Stiffen a driver board and give it a handle. The complete unit weighs up to 3 kg.

Origin: the thyristor's axis at the board's top; the board extends towards -y, 292 mm wide. Tapping screws of 3.5 mm come up through it, and stand 11 mm above its top, at (0, -84), (0, -149), (0, -216), (±88, -237) and (±136, -237). Capacitors 26 mm tall leave a lane 15 mm wide along x = 0 and end at y = -221. Connectors 12 mm tall stand below the handle, open to the front.

A steel ring's top lies at z = 5.7; tie to it at (0, -68) with a 2.9 mm screw from below. A cooler reaches y = -55. A 0.11 kg heat sink hangs from M3 screws at (±16.5, -275), its top at z = 34.6. The holder's M4 fixings are at (±111, -265), height adjustable. Stay below z = 40.

Cabinet air reaches 50 °C; UL 94 V-0. Yearly: 5,000.

Stiffener, handle, lugs and hanger become one moulding in V-0 PA6 with 30% glass. It is a T: a crossbar 28 mm deep and up to 37 mm high as the grip, and a spine 12 mm wide in the lane between the capacitors.

Walls are 2.4 mm, thinning with the draft to 2.1 mm at the board, and the ribs between them 1.5 mm at the top and 1.9 mm at the floor. In the crossbar the ribs form diamonds, which resist twisting. A floor 13 mm up clears the connectors. All pockets open up or down with 0.5° of draft, so the mould needs no slides.

Seven bosses with 2.8 mm pilot holes take the board's screws. The spine falls to a nose that rests on the steel ring and stops at y = -65, 10 mm from the cooler. A 2.4 mm thick tab carries the heat sink in two open slots. The lugs have slots of 9 × 4.5 mm, which let M4 screws shift sideways, in sleeves with 2.4 mm walls.

The model, in build123d:

```python
"""Frame."""

from build123d import *

SHEET = 0.5
RING_T = 4
SCREW_R = 68
SPACER_T = 1.2
M3_CLEAR = 3.4
BOARD_W = 292
FRAME_H, END_H, END_X, WALL, RIB, DRAFT = 37, 33, 86, 2.4, 1.5, 0.5
FLOOR_Z = 13  # room for the connectors
BAR_Y, BAR_W, RIB_XS = -243, 28, (0, 35, 69, 102, 132)  # where the ribs meet each other and the walls, in turn
SPINE_W, SPINE_TIP, SPINE_ROOT, TIP_H = 12, -72.5, -241.5, 23
SPINE_RIB_Y, SPINE_RIB_PITCH, SPINE_RIBS = -99, 33.5, 4
NOSE_W, NOSE_Y, NOSE_H = 8, -65, 14
NOSE_PILOT = (2.4, 6.5)
GUSSET, TAB_W, TAB_END_W, TAB_END = 21, 95, 88, -277.5
EYE_X, EYE_W, EYE_END, EYE_Y, EYE_SLOT, EYE_DEPTH = 111, 23, -272, -265, (9, 4.5), 10  # slots for M4
SPINE_BOSS_YS, BAR_BOSS_XS, BAR_BOSS_Y, BOSS_D, PILOT_D = (-84, -149, -216), (-136, -88, 88, 136), -237, 7.4, 2.8
FRAME_SCREW_ATS = [(0, y) for y in SPINE_BOSS_YS] + [(x, BAR_BOSS_Y) for x in BAR_BOSS_XS]
SINK_Y = -272
SINK_SCREW_X = 16.5
SINK_SCREW_Y = -3
BOARD_Z = 19
RING_Z = BOARD_Z + SPACER_T + SHEET
UP = (Align.CENTER, Align.CENTER, Align.MIN)


def facing_down(z):
    return Plane((0, 0, z), x_dir=(-1, 0, 0), z_dir=(0, 0, -1))


def frame_plan(inset):
    """The T of crossbar and spine."""
    with BuildSketch() as plan:
        with Locations((0, BAR_Y)):
            RectangleRounded(BOARD_W - 2 * inset, BAR_W - 2 * inset, 1)
        with Locations((0, (SPINE_TIP + BAR_Y) / 2)):
            RectangleRounded(SPINE_W - 2 * inset, SPINE_TIP - BAR_Y - 2 * inset, 1)
    return plan.sketch


def frame_pockets():
    """The rooms between the ribs: diamonds and triangles in the crossbar, a ladder in the spine."""
    a, b, c, d, e = RIB_XS
    h, end, spine = (width / 2 - WALL + RIB / 2 for width in (BAR_W, BOARD_W, SPINE_W))
    cells = [[(a, 0), (b, -h), (c, 0), (b, h)], [(c, 0), (d, -h), (e, 0), (d, h)],
             [(a, 0), (a, -h), (b, -h)], [(b, -h), (c, -h), (c, 0)], [(c, 0), (c, -h), (d, -h)], [(d, -h), (end, -h), (end, 0), (e, 0)],
             [(spine, spine * h / b), (b, h), (spine, h)], [(b, h), (c, 0), (d, h)], [(d, h), (e, 0), (end, 0), (end, h)]]
    with BuildSketch() as pockets:
        for cell in cells:
            with BuildSketch():
                Polygon(*[(x, BAR_Y + y) for x, y in cell], align=None)
                offset(amount=-RIB / 2 - 0.8, kind=Kind.INTERSECTION)
                offset(amount=0.8)
        mirror(about=Plane.YZ)
        ribs = [SPINE_TIP - WALL] + [SPINE_RIB_Y - k * SPINE_RIB_PITCH for k in range(SPINE_RIBS)] + [SPINE_ROOT]
        for back, front in zip(ribs, ribs[1:]):
            with Locations((0, (back + front) / 2)):
                RectangleRounded(2 * spine - RIB, back - front - RIB, 3.4 if front == SPINE_ROOT else 0.8)
    return pockets.faces()


def above_frame():
    """What lies over the frame's top edges: the ends are lower, and the spine falls to its nose."""
    far = 400
    with BuildPart() as part:
        with BuildSketch(Plane.XZ):
            Polygon((-far, far), (-far, END_H), (-END_X - 1, END_H), (-END_X, FRAME_H), (END_X, FRAME_H), (END_X + 1, END_H), (far, END_H), (far, far), align=None)
        extrude(amount=far, both=True)
        with BuildSketch(Plane.YZ):
            crest = SPINE_RIB_Y - (SPINE_RIBS - 1) * SPINE_RIB_PITCH
            Polygon((crest, FRAME_H), (SPINE_TIP - 1.2, TIP_H), (SPINE_TIP - 0.3, NOSE_H), (far, NOSE_H), (far, FRAME_H), align=None)
        extrude(amount=far, both=True)
    return part.part


front, back = BAR_Y - BAR_W / 2, BAR_Y + BAR_W / 2
with BuildPart() as part:
    with BuildSketch(facing_down(FRAME_H)):
        add(frame_plan(0))
    extrude(amount=FRAME_H, taper=DRAFT)
    for pocket in frame_pockets():
        with BuildSketch(facing_down(FRAME_H)):
            add(pocket)
        extrude(amount=FRAME_H - FLOOR_Z - WALL, taper=DRAFT, mode=Mode.SUBTRACT)
    with BuildSketch() as underside:  # hollow below the floor and open to the front
        add(frame_plan(WALL))
        with Locations((0, front)):
            Rectangle(BOARD_W - 2 * WALL, BAR_W)
        with Locations(*FRAME_SCREW_ATS[:len(SPINE_BOSS_YS)]):
            Rectangle(SPINE_W, BOSS_D, mode=Mode.SUBTRACT)
    extrude(amount=FLOOR_Z, taper=DRAFT, mode=Mode.SUBTRACT)
    with BuildSketch(facing_down(FLOOR_Z)):
        with Locations(*FRAME_SCREW_ATS[len(SPINE_BOSS_YS):]):
            Circle(BOSS_D / 2)
    extrude(amount=FLOOR_Z, taper=DRAFT)
    with BuildSketch():
        with Locations(*FRAME_SCREW_ATS):
            Circle(PILOT_D / 2)
    extrude(amount=FLOOR_Z, taper=DRAFT / 2, mode=Mode.SUBTRACT)
    add(above_frame(), mode=Mode.SUBTRACT)
    with BuildSketch(facing_down(FRAME_H)):  # gussets, and the tab that holds the heat sink
        x = SPINE_W / 2
        Polygon((x - 1, back - 1), (x + GUSSET + 1, back - 1), (x - 1, back + GUSSET + 1), align=None)
        mirror(about=Plane.YZ)
        Polygon((-TAB_W / 2, front + 1), (-TAB_END_W / 2, TAB_END), (TAB_END_W / 2, TAB_END), (TAB_W / 2, front + 1), align=None)
        with Locations((0, TAB_END)), GridLocations(2 * SINK_SCREW_X, 0, 2, 1):
            SlotCenterToCenter(2 * (SINK_Y + SINK_SCREW_Y - TAB_END), M3_CLEAR, rotation=90, mode=Mode.SUBTRACT)
    extrude(amount=WALL)
    with Locations((0, (front + TAB_END) / 2, FRAME_H)), GridLocations(RIB_XS[1], 0, 3, 1):
        Box(RIB, front - TAB_END - 2, 0.5, align=UP)
    seat = RING_Z + RING_T - BOARD_Z
    with BuildSketch(facing_down(NOSE_H)):  # the nose sits on the half ring
        with Locations((0, NOSE_Y)):
            RectangleRounded(NOSE_W, NOSE_Y - SPINE_TIP + 1.5, 1, align=(Align.CENTER, Align.MAX))
    extrude(amount=NOSE_H - seat, taper=DRAFT)
    with BuildSketch(Plane.XY.offset(seat)):
        with Locations((0, -SCREW_R)):
            Circle(NOSE_PILOT[0] / 2)
    extrude(amount=NOSE_PILOT[1], taper=DRAFT / 2, mode=Mode.SUBTRACT)
    with BuildSketch(facing_down(END_H)) as lugs:  # mounting lugs with slotted sleeves
        with Locations((0, EYE_END)), GridLocations(2 * EYE_X, 0, 2, 1):
            Rectangle(EYE_W, front + 1 - EYE_END, align=(Align.CENTER, Align.MIN))
        fillet(lugs.vertices().group_by(Axis.Y)[0], 7)
    extrude(amount=WALL)
    for grow, mode in (2 * WALL, Mode.ADD), (0, Mode.SUBTRACT):
        with BuildSketch(facing_down(END_H)) as sleeves:
            with Locations((0, EYE_Y)), GridLocations(2 * EYE_X, 0, 2, 1):
                SlotOverall(EYE_SLOT[0] + grow, EYE_SLOT[1] + grow)
        extrude(amount=EYE_DEPTH, taper=DRAFT if grow else -DRAFT, mode=mode)
        extrude(sleeves.sketch, amount=-RIB, mode=mode)

result = part.part
```
